- Five a year. Deck of a small inspection drone; it ties four arms together and cools three lamps.
- Datum: aircraft's centre; x right, y forward, mm.
- Arms below, 48.7° either side of the x axis: M3 at radii 64 and 82, ±8.5 across; 6 mm pin at 73. Each slides out alone.
- M3 posts: (±16, 35.25), (±38, −91), (±20, 113).
- Scanner: M3, 40 square about (0, 83); lead at (0, 72).
- Autopilot dampers: 5 mm necks, 62 square about (0, 12); leads at x ±35 to ±42, y −6 to 26.
- Computer: M3 (±38, −39).
- Camera: M2 (±9, 138).
- Lamps: M3 (±45.6, 103.8), (±54.6, 93), (−59.5, 2.5), (−59.5, 25.5); third lead at (−59.5, 14), in a grommet whose lip is 8.5 mm wide and stands 1.5 mm out of the lamp.
- 12 mm grommets: (±56, −28), (±39, 89.1).
- Button: 7 mm, (57, 24). Lead: (−35, 73).
- 16 mm strap at the rear edge, y −99.
- Loads on one arm: 30 N sideways at radius 220, or 76 N up at radius 173.

Cooling the lamps settles the material: aluminium spreads their heat, where a plastic deck would hold it in. Sheet of 1.5 mm, laser cut, gives the outline and every hole in one pass.

The outline follows the neighbours. It widens round the arm roots, and a 34 mm wide tongue carries the camera at the front. The waist is 66 mm from the centre line, which leaves 4 mm of metal outside the grommets at x ±56.

Two 12 × 42 mm windows let the autopilot's leads come straight up beside it. The arms' pins run in 6.5 mm slots that are open at the edge, so one arm can leave without the other three. Before a rear arm does, the computer must come off: its board covers the arm's screw at (±35.9, −53.7). At the tail, a 20 × 3.5 mm slot leaves a 6 mm bar for the strap.

Where only units bridge the deck, under computer, autopilot and scanner, four windows take out about 5,200 mm², or 21 g. The scanner's lead passes through one of them.

The model, in build123d:

```python
"""Upper plate."""

from build123d import *

ARM_ANGLE = 48.7
ARM_ANGLES = (ARM_ANGLE, -ARM_ANGLE, 180 + ARM_ANGLE, 180 - ARM_ANGLE)
PLATE_T = 1.5
BAY_H = 45  # clear height between the lower plate and this one
LOWER_Z = 106
FLOOR_Z = LOWER_Z + PLATE_T
ARM_Z = FLOOR_Z + BAY_H
DECK_Z = ARM_Z + PLATE_T
M2_CLEAR = 2.4
M3_CLEAR = 3.4
CLINCH_HOLE = 4.2
DRIVER_HOLE = 6.5  # in the lower plate only: lets a driver through to the scanner's screws
ROOT_OUT = 88
SHOULDER_HALF = 16
ROOT_HOLES = [(u, v) for u in (64, 82) for v in (-8.5, 8.5)]
PILOT_U = 73
PILOT_HOLE = 6.5
PILOT_SLOT = 30
STOP_POSTS = [(-16, 35.25), (16, 35.25)]
DECK_TAIL_Y = -99
STRAP_SLOT = (3.5, 20)
STRAP_BAR = 6
POWER_HOLES = [(x, y) for x in (-32, 32) for y in (-18, 18)]
AUTOPILOT_Y = 12
DAMPERS = [(x, y) for x in (-31, 31) for y in (-31, 31)]
DAMPER_NECK = 5
COMPUTER_Y = -65
COMPUTER_HOLES = [(x, y) for y in (26, -26) for x in (-38, 38)]
TAIL_POSTS = [(x, COMPUTER_Y + y) for x, y in COMPUTER_HOLES[2:]]
SCANNER_Y = 83
SCANNER_HOLES = [(x, y) for x in (-20, 20) for y in (-20, 20)]  # M3 on a 40 mm square
NOSE_Y = 113
NOSE_HOLES = [(-20, 0), (20, 0)]
CAMERA_HOLES = [(-9, 0), (9, 0)]
CAMERA_PORT_Z = 7
SIDE_CAMERA_X = 49
CROWN_CAMERA_Y = 138
BRACKET_HOLES = [(0, -18), (0, 18)]
RANGER_Y = 84
RANGER_PORT_Y = -8
RANGER_EARS = [(-24.5, 0), (24.5, 0)]
RANGER_COLLAR = (11.5, 5)  # for a hole in the lower plate only
BUTTON_AT, BUTTON_HOLE = (57, 24), 7
LAMP_AT, LAMP_TURN = (52, 100), 50
CROWN_LAMP_AT = (-63, 14)  # it lies on its back and lights what the crown camera sees
LAMP = (42, 13, 20)
LAMP_FEET, LAMP_BACK_HOLES = [(-7, -2.5), (7, -2.5)], [(-11.5, 0), (11.5, 0)]  # a lamp stands on its feet or lies on its back
LAMP_LEAD_Y = -3.5
GROMMET_LIP = (8.5, 1.5)
CABLE_HOLE = 8
DECK_GROMMET = (CABLE_HOLE, 12, 16, 2)  # bore, hole, flange and its thickness
CAMERA_WAY = (SIDE_CAMERA_X + CAMERA_PORT_Z, -28)
NOSE_WAY = (35, 69)
LAMP_WAY = (0, -17)
DECK_WAIST = 66
ARMS = [Rot(0, 0, a) for a in ARM_ANGLES]
LAMPS = [Pos(s * LAMP_AT[0], LAMP_AT[1], DECK_Z) * Rot(0, 0, -s * LAMP_TURN) for s in (1, -1)]
CROWN_LAMP = Pos(*CROWN_LAMP_AT, DECK_Z + LAMP[1] / 2) * Plane((0, 0, 0), x_dir=(0, -1, 0), z_dir=(-1, 0, 0)).location * Pos(0, 0, -LAMP[2] / 2)
LAMP_BACK = Plane((0, -LAMP[1] / 2, LAMP[2] / 2 + LAMP_LEAD_Y), x_dir=(1, 0, 0), z_dir=(0, -1, 0)).location
SIDES = [Rot(0, 0, a) * Pos(SIDE_CAMERA_X, 0, FLOOR_Z) for a in (0, 180)]


def plan(places, points):
    """The points of each place, in the plates' plan."""
    return [((place * Pos(*p)).position.X, (place * Pos(*p)).position.Y) for place in places for p in points]


def both_sides(half):
    """A closed outline from its right half."""
    return [*half, *((-x, y) for x, y in reversed(half))]


def lobes(waist):
    """A plate's right edge round the two arm roots."""
    tip, half = ROOT_OUT + 2, SHOULDER_HALF + 1
    rear, front = (plan([arm], [(tip, -half), (tip, half)]) for arm in (ARMS[1], ARMS[0]))
    return [*rear, (waist, -32), (waist, 32), *front]


SHARED_HOLES = plan(ARMS, ROOT_HOLES) + STOP_POSTS + TAIL_POSTS + plan([Pos(0, NOSE_Y)], NOSE_HOLES)
PILOT_SLOTS = [arm * Pos(PILOT_U + PILOT_SLOT / 2, 0) for arm in ARMS]
DECK_GROMMETS = both_sides([CAMERA_WAY]) + plan(LAMPS, [LAMP_WAY])
PLATE_HOLES = {
    "lower": {M3_CLEAR: SHARED_HOLES + POWER_HOLES + plan(SIDES, BRACKET_HOLES),
              CLINCH_HOLE: plan([Pos(0, RANGER_Y)], RANGER_EARS),
              DRIVER_HOLE: plan([Pos(0, SCANNER_Y)], SCANNER_HOLES[1::2]),
              RANGER_COLLAR[0] + 0.5: [(0, RANGER_Y + RANGER_PORT_Y)]},
    "upper": {M2_CLEAR: plan([Pos(0, CROWN_CAMERA_Y)], CAMERA_HOLES),
              M3_CLEAR: SHARED_HOLES + plan([Pos(0, SCANNER_Y)], SCANNER_HOLES) + plan(LAMPS, LAMP_FEET) + plan([CROWN_LAMP * LAMP_BACK], LAMP_BACK_HOLES),
              DAMPER_NECK: plan([Pos(0, AUTOPILOT_Y)], DAMPERS),
              CLINCH_HOLE: plan([Pos(0, COMPUTER_Y)], COMPUTER_HOLES[:2]),
              BUTTON_HOLE: [BUTTON_AT],
              GROMMET_LIP[0] + 0.5: plan([CROWN_LAMP * LAMP_BACK], [(0, 0)]),
              DECK_GROMMET[1]: DECK_GROMMETS},
}

with BuildPart() as plate:
    with BuildSketch() as outline:
        Polygon(*both_sides([(47, DECK_TAIL_Y), *lobes(DECK_WAIST)[:-1], (56, 80), (63, 96), (42, 121), (17, 123), (17, CROWN_CAMERA_Y + 16)]), align=None)
        fillet(outline.vertices(), 4)
        with Locations(*PILOT_SLOTS):
            SlotCenterToCenter(PILOT_SLOT, PILOT_HOLE, mode=Mode.SUBTRACT)
        with Locations(*both_sides([(39, AUTOPILOT_Y - 1)])):
            RectangleRounded(12, 42, 4, mode=Mode.SUBTRACT)  # leads to the autopilot
        with Locations((-NOSE_WAY[0], NOSE_WAY[1])):
            SlotOverall(16, CABLE_HOLE, rotation=90, mode=Mode.SUBTRACT)  # the depth camera's lead
        with Locations((0, DECK_TAIL_Y + STRAP_BAR + STRAP_SLOT[0] / 2)):
            SlotOverall(*reversed(STRAP_SLOT), mode=Mode.SUBTRACT)
        for y, size in ((COMPUTER_Y + 1, (56, 42)), (AUTOPILOT_Y - 31, (42, 24)), (AUTOPILOT_Y + 12, (18, 46)), (SCANNER_Y, (28, 40))):
            with Locations((0, y)):
                RectangleRounded(*size, 6, mode=Mode.SUBTRACT)  # lightening, under computer, autopilot and scanner
    extrude(amount=PLATE_T)
    for d, places in PLATE_HOLES["upper"].items():
        with Locations(*places):
            Hole(d / 2)

result = plate.part
```
